Forearm of a six-axis robot: it rolls on the elbow, carries the wrist and houses its belt and cables. 400 a year, coolant spray.

Datum: x along the roll axis from the elbow pivot, y up, z across.
- Elbow face at x = 104.5, which must not rub.
- Roll gear: seat x = 125.5, pilot 64, flange 80, twelve M3 on 73. Seal 85 × 8 at the rear end.
- Roll stop: an 8 mm roller on a 102 mm circle, half sunk in the rear face, over ±161° from −z.
- Wrist pivot at x = 425; wrist body 76 wide.
- Wrist gear at z = +45: pilot 54, eight M3 on 60. Journal at z = −45: pilot 35, four M3 on 43.
- Wrist motor, 40 square, lies across at x = 305 from z = 45 to −37.
- Service plate 116 × 60 on top, centred at x = 221.
- Hoist point for 46 kg.
- Loads: 137 N m bending, 34 N m torsion.
- Width at most 150.

The part is a hollow beam with a motor across it and a cable run through it, so it is sand cast in A356 with cores, then milled at its seats. Walls are 4 mm.

The rear is round, to match the turning joint. It swells to a rounded rectangle 126 high and 134 wide, which holds the 82 mm motor crosswise and keeps inside the 150 limit. A 9 mm bulkhead takes the roll gear's screws.

The fork's cheeks are 6 mm thick at the pivot, from z = 39 to 45, which leaves 1 mm beside the wrist. Outside them, both flanks are open to a seat at z = ±52 with seven M3 threads, so that covers close over the belt and the cables.

The stop groove is 8.4 wide and 3.7 deep, a little under half the roller, since the rest of it runs in the elbow. An M8 thread in a solid boss near the rear takes the eyebolt.

The model, in CadQuery:

```python
"""Forearm."""

import math
import cadquery as cq

FOREARM = 425
RUNNING_GAP = 1
LEAD_IN = 0.5
DRAFT = 0.02  # slope of cast walls from the parting
PITCH = {3: 0.5, 4: 0.7, 8: 1.25}
BOSS_D = 11
BOSS_DEPTH = 14
SPOT_FACE = 1.5  # milled off a cast boss
ZERO_PIN, ZERO_SLOT = 4, (5, 3)  # an axis stands at zero when a gauge pin or key enters both its links
ZERO_AT = {"J4": (49, 63), "J5": (-23, 23)}
SEAM = 0.8
NECK = 104.5
ROLLER, ROLLER_CIRCLE, ROLLER_PLAY, ROLLER_TRAVEL = 8, 102, 0.4, 161  # the J4 stop runs in a groove of each link
FOREARM_ROWS = [(NECK + RUNNING_GAP, -59, 59, 59, 2), (120, -60, 60, 61, 2.3), (145, -62, 62, 64, 2.9), (185, -63, 63, 66, 3.8), (240, -63, 63, 67, 4.6),
                (300, -62, 62, 67, 5), (355, -60, 60, 67, 5), (395, -56, 56, 67, 5), (FOREARM, -50, 50, 67, 5), (445, -42, 42, 66, 4.8),
                (459, -33, 33, 64, 4.4), (468, -23, 23, 59, 3.8), (473, -14, 14, 50, 3.2), (475.5, -5, 5, 32, 2.6)]
FOREARM_WALL, FOREARM_SEAT, FOREARM_SEAM, FOREARM_BULKHEAD = 4, 52, 270, 9
FOREARM_WINDOW = (282, 45, 34.5)  # rear edge, half height there, radius round J5
FOREARM_SCREWS = [(38.5, 0), *((x, y * s) for x, y in ((4, 39), (-81, 49.5), (-148.5, 50.5)) for s in (1, -1))]
WRIST_FORK_ROOT, WRIST_FORK_HALF, WRIST_BOSS_R, FORK_WEB = [(337, 44), (321, 68)], 43.5, 41, 3
SERVICE_X = 221
SERVICE_SEAT = 57.5
SERVICE_PLATE = (116, 60, 10)
SERVICE_WINDOW = (96, 40, 10)
SERVICE_SCREWS = [(x, y * s) for x, y in ((-51, 23), (0, 25), (51, 23)) for s in (1, -1)]
EYEBOLT, EYEBOLT_AT = 8, (131, 58.5)  # takes a DIN 580 eyebolt to lift the robot
J4_SEAL_D, J4_SEAL_T = 85, 8
J4_FLANGE_D, J4_BACK_D, J4_BOLT_CIRCLE, J4_BOLTS = 80, 64, 73, 12
J4_SEAT = 20
J5_FLANGE_D, J5_NOSE_D, J5_BOLT_CIRCLE, J5_BOLTS = 68, 54, 60, 8
J5_FORK_HALF, J5_FORK_WALL = 38, 6
J5_JOURNAL_PILOT, J5_JOURNAL_D, J5_JOURNAL_CIRCLE = 35, 52, 43
J5_BELT_CENTRES = 120
FOREARM_EARTH = [(-93, 31), (-93, -31)]
CLIP_SCREW = (-53, -3)
FOREARM_FLOOR = J5_FORK_HALF + RUNNING_GAP + J5_FORK_WALL


def turn(point, angle):
    x, y = point
    a = math.radians(angle)
    return x * math.cos(a) - y * math.sin(a), x * math.sin(a) + y * math.cos(a)


def ring(circle, count, start=0):
    return [turn((circle / 2, 0), start + 360 * k / count) for k in range(count)]


def cheek(z, x=FOREARM):
    """The plane across a pivot at z, looking away from the middle of the link."""
    return cq.Plane((x, 0, z), (1, 0, 0), (0, 0, math.copysign(1, z)))


def upper_face(x, y):
    return cq.Plane((x, y, 0), (1, 0, 0), (0, 1, 0))


def turned(plane, outline, points=((0, 0),)):
    """A turned outline (r, z), set at each of the points."""
    form = cq.Workplane("XZ").polyline(outline).close().revolve(360, (0, 0, 0), (0, 1, 0)).val()
    return cq.Workplane(plane).pushPoints(points).eachpoint(lambda loc: form.moved(loc), True)


def oblong(plane, w, h, r, z0, z1):
    return (cq.Workplane(plane).workplane(offset=z0).rect(w, h).extrude(z1 - z0)
            .edges(cq.selectors.ParallelDirSelector(plane.zDir)).fillet(r))


def bore(plane, steps):
    """Steps from the face inward: diameter, depth, whether it is a fit; the last runs out."""
    corners, top = [(0, 1)], -1
    for d, depth, fit in steps:
        corners += [(d / 2 + LEAD_IN - min(top, 0), -top), (d / 2, -max(top, 0) - LEAD_IN)] if fit else [(d / 2, -top)]
        corners.append((d / 2, -depth))
        top = depth
    return turned(plane, corners + [(0, -top)])


def tapped(plane, points, size, depth):
    r, end = (size - PITCH[size]) / 2, depth + 3 * PITCH[size]
    tip = end + r * math.tan(math.radians(20))
    return turned(plane, [(0, 0), (size / 2, 0), (size / 2, -depth), (r, -depth), (r, -end), (0, -tip)], points)


def tapped_through(plane, points, size, wall):
    return tapped(plane, points, size, wall + 2 * PITCH[size])


def bosses(plane, points, d=BOSS_D, depth=BOSS_DEPTH):
    """The metal round blind threads standing in a link's room."""
    return cq.Workplane(plane).pushPoints(points).circle(d / 2).extrude(-depth)


def girth(x, y0, y1, half, fullness):
    """The section of a link at x: a superellipse from y0 to y1, half wide to each side of the parting plane."""
    steps, power = 12, 2 / fullness
    swell, lead = 3 / (2 + math.cos(math.pi / steps)), math.pi / steps / 3
    circle = [(1, 0), (1, lead),
              *((swell * round(math.cos(math.pi * k / steps), 12), swell * math.sin(math.pi * k / steps)) for k in range(1, steps)),
              (-1, lead), (-1, 0)]
    poles = []
    for c, s in circle:
        rise = s ** power
        poles.append(((y0 + y1) / 2 + math.copysign(abs(c) ** power, c) * ((y1 - y0) / 2 - DRAFT * half * rise), half * rise))
    edges = []
    for side in (1, -1):
        p = [cq.Vector(x, y, z * side) for y, z in poles[::side]]
        # points of the cubic B-spline at its knots
        points = [p[0], (p[1] * 3 + p[2] * 7 + p[3] * 2) * (1 / 12),
                  *((p[k] + p[k + 1] * 4 + p[k + 2]) * (1 / 6) for k in range(2, steps - 1)),
                  (p[-2] * 3 + p[-3] * 7 + p[-4] * 2) * (1 / 12), p[-1]]
        ends = [(p[1] - p[0]) * 3, (p[-1] - p[-2]) * 3]
        edges.append(cq.Edge.makeSpline(points, tangents=ends, parameters=[float(k) for k in range(steps + 1)], scale=False))
    return cq.Wire.assembleEdges(edges)


def sculpt(rows, wall=0):
    """A loft through the rows, or the room inside it."""
    def slant(k, i):
        a, b = rows[max(k - 1, 0)], rows[min(k + 1, len(rows) - 1)]
        return wall * min(math.hypot(1, (b[i] - a[i]) / (b[0] - a[0])), 2)

    sections = [girth(x, y0 + slant(k, 1), y1 - slant(k, 2), half - slant(k, 3), fullness)
                for k, (x, y0, y1, half, fullness) in enumerate(rows)]
    return cq.Workplane(obj=cq.Solid.makeLoft(sections))


def ahead_of_seam(grow, z0, z1):
    rear = FOREARM_SEAM - grow
    return cq.Workplane("XY", origin=(rear, 0, z0)).rect(320, 200).extrude(z1 - z0).translate((160, 0, 0))


def forearm_window(plane, z0, z1):
    rear, half, r = FOREARM_WINDOW
    x, y = turn((r, 0), 86)
    return (cq.Workplane(plane).workplane(offset=z0)
            .moveTo(x, -y).threePointArc((r, 0), (x, y))
            .lineTo(rear - FOREARM, half).lineTo(rear - FOREARM, -half).close()
            .extrude(z1 - z0)
            .edges("|Z").edges("<X").fillet(9))


def fork_prism(half, wall=0):
    (x0, y0), (x1, y1) = [(x - wall, y - wall / 2) for x, y in WRIST_FORK_ROOT]
    end = FOREARM + 70
    return (cq.Workplane("XY", origin=(0, 0, -half))
            .polyline([(x0, y0), (x1, y1), (end, y1), (end, -y1), (x1, -y1), (x0, -y0)]).close()
            .extrude(2 * half))


def wrist_slot():
    slot = (fork_prism(WRIST_FORK_HALF)
            .edges("#Z").filter(lambda e: e.Center().x < WRIST_FORK_ROOT[0][0] + 1).fillet(8))
    for side in (1, -1):
        slot = slot.cut(turned(cheek(side * (J5_FORK_HALF + RUNNING_GAP)),
                               [(0, 0), (WRIST_BOSS_R, 0), (WRIST_BOSS_R + 2, 8), (0, 8)]))
    return slot


FOREARM_END = cq.Plane((FOREARM_ROWS[0][0], 0, 0), (0, 0, 1), (-1, 0, 0))
J4_GEAR_FACE = cq.Plane((FOREARM_ROWS[0][0] + J4_SEAT, 0, 0), (0, 0, 1), (-1, 0, 0))
SERVICE_FACE = upper_face(SERVICE_X, SERVICE_SEAT)
BELT_FLOOR, CABLE_FLOOR = cheek(FOREARM_FLOOR), cheek(-FOREARM_FLOOR)
BELT_WEB, CABLE_WEB = cheek(FOREARM_FLOOR + FORK_WEB), cheek(-FOREARM_FLOOR - FORK_WEB)
EARTH_PAD = FOREARM_FLOOR + FORK_WEB + 0.5


def forearm_room():
    length, width, _ = SERVICE_PLATE
    room = (sculpt(FOREARM_ROWS[:7], FOREARM_WALL)
            .cut(cq.Workplane("YZ").rect(200, 200).extrude(FOREARM_ROWS[0][0] + J4_SEAT + FOREARM_BULKHEAD))
            .cut(fork_prism(80, FOREARM_WALL))
            .cut(ahead_of_seam(5, FOREARM_FLOOR - J5_FORK_WALL, 80))
            .cut(ahead_of_seam(5, -80, 2 - FOREARM_FLOOR))
            .cut(oblong(SERVICE_FACE, length + 9, width + 9, 14, -FOREARM_WALL, 6))
            .cut(bosses(SERVICE_FACE, SERVICE_SCREWS, 9, 10.5))
            .union(oblong(SERVICE_FACE, *SERVICE_WINDOW, -FOREARM_WALL - 1, 1))  # milling the recess opens it
            .cut(bosses(upper_face(EYEBOLT_AT[0], EYEBOLT_AT[1] + 2), [(0, 0)], 26, 22)))
    for side, height in ((1, 44), (-1, 76)):
        room = (room
                .union(forearm_window(cheek(side * FOREARM_FLOOR), FORK_WEB, FOREARM_SEAT - FOREARM_FLOOR + 4))
                .union(oblong(cheek(side * FOREARM_FLOOR, FOREARM - J5_BELT_CENTRES), 44, height, 5, -8, 4)))
    return room.cut(bosses(cheek(-EARTH_PAD - SPOT_FACE), FOREARM_EARTH))


def stop_track():
    """The stop roller's track."""
    width = ROLLER + ROLLER_PLAY
    r, w = ROLLER_CIRCLE / 2, width / 2
    start, end = 180 - ROLLER_TRAVEL, 180 + ROLLER_TRAVEL
    return (cq.Workplane(FOREARM_END)
            .moveTo(*turn((r + w, 0), start))
            .threePointArc((-r - w, 0), turn((r + w, 0), end))
            .threePointArc(turn((r, w), end), turn((r - w, 0), end))
            .threePointArc((-r + w, 0), turn((r - w, 0), start))
            .threePointArc(turn((r, -w), start), turn((r + w, 0), start))
            .close()
            .extrude(-(width - RUNNING_GAP) / 2))


# cast shape, with the seats of the covers
seam = (cq.Workplane("XZ", origin=(0, 100, 0))
        .polyline([(FOREARM_SEAM - SEAM, FOREARM_SEAT), (FOREARM_SEAM - SEAM - 30 * DRAFT, FOREARM_SEAT + 30),
                   (FOREARM + 150, FOREARM_SEAT + 30), (FOREARM + 150, FOREARM_SEAT)]).close()
        .extrude(200))
forearm = sculpt(FOREARM_ROWS).cut(seam).cut(seam.mirror("XY"))
forearm = forearm.cut(wrist_slot()).cut(forearm_room())

# motor plate seat and service recess
forearm = forearm.cut(oblong(cheek(FOREARM_FLOOR, FOREARM - J5_BELT_CENTRES), 45, 75, 5.5, 0, FORK_WEB + 1))
forearm = forearm.cut(oblong(SERVICE_FACE, SERVICE_PLATE[0] + 1, SERVICE_PLATE[1] + 1, SERVICE_PLATE[2] + 0.5, 0, 8))

# J4 seal and gear seat, gear screws
forearm = forearm.cut(bore(FOREARM_END, [(J4_SEAL_D, J4_SEAL_T + 1, True), (J4_FLANGE_D + 1, J4_SEAT, False),
                                         (J4_BACK_D, J4_SEAT + FOREARM_BULKHEAD + 0.5, True)]))
forearm = forearm.cut(tapped_through(J4_GEAR_FACE, ring(J4_BOLT_CIRCLE, J4_BOLTS, 180 / J4_BOLTS), 3, FOREARM_BULKHEAD))

# J5 gear seat, gear and motor plate screws
plate_screws = [(-J5_BELT_CENTRES + x, y) for x in (-11, 11) for y in (-31, 31)]
forearm = forearm.cut(bore(BELT_WEB, [(J5_FLANGE_D + 0.6, FORK_WEB, False), (J5_NOSE_D, FORK_WEB + J5_FORK_WALL + 0.5, True)]))
forearm = forearm.cut(tapped_through(BELT_FLOOR, ring(J5_BOLT_CIRCLE, J5_BOLTS, 180 / J5_BOLTS) + plate_screws, 3, J5_FORK_WALL))

# J5 journal seat and screws
forearm = forearm.cut(bore(CABLE_WEB, [(J5_JOURNAL_D + 2, FORK_WEB, False), (J5_JOURNAL_PILOT, FORK_WEB + J5_FORK_WALL + 0.5, True)]))
forearm = forearm.cut(tapped_through(CABLE_FLOOR, ring(J5_JOURNAL_CIRCLE, 4, 45), 3, J5_FORK_WALL))

# cable clip
forearm = forearm.cut(tapped_through(CABLE_WEB, [CLIP_SCREW], 3, FOREARM_FLOOR + FORK_WEB - WRIST_FORK_HALF))

# earth screws, each in a cast boss that is milled flat
forearm = forearm.cut(bosses(cheek(-EARTH_PAD - SPOT_FACE), FOREARM_EARTH, BOSS_D + 1, SPOT_FACE))
forearm = forearm.cut(tapped(cheek(-EARTH_PAD), FOREARM_EARTH, 4, 7))

# J5 zero hole
zero_tip = 10.5 + ZERO_PIN / 2 * math.tan(math.radians(20))
forearm = forearm.cut(turned(CABLE_WEB, [(0, 0), (ZERO_PIN / 2, 0), (ZERO_PIN / 2, -10.5), (0, -zero_tip)], [ZERO_AT["J5"]]))

# track of the stop roller, and opposite its middle the zero slot
inner, outer = ZERO_AT["J4"]
forearm = forearm.cut(stop_track())
forearm = forearm.cut(cq.Workplane(FOREARM_END).pushPoints([((inner + outer) / 2, 0)])
                      .slot2D(outer - inner + ZERO_SLOT[0], ZERO_SLOT[0]).extrude(-ZERO_SLOT[1]))

# cover screws
for side in (1, -1):
    forearm = forearm.cut(tapped(cheek(side * FOREARM_SEAT), FOREARM_SCREWS, 3, 5.8))

# service plate screws
forearm = forearm.cut(tapped(SERVICE_FACE, SERVICE_SCREWS, 3, 5.8))

# eyebolt and its spot face
forearm = forearm.cut(bosses(upper_face(EYEBOLT_AT[0], EYEBOLT_AT[1] + 4), [(0, 0)], 21, 4))
forearm = forearm.cut(tapped(upper_face(*EYEBOLT_AT), [(0, 0)], EYEBOLT, 13))

result = forearm
```
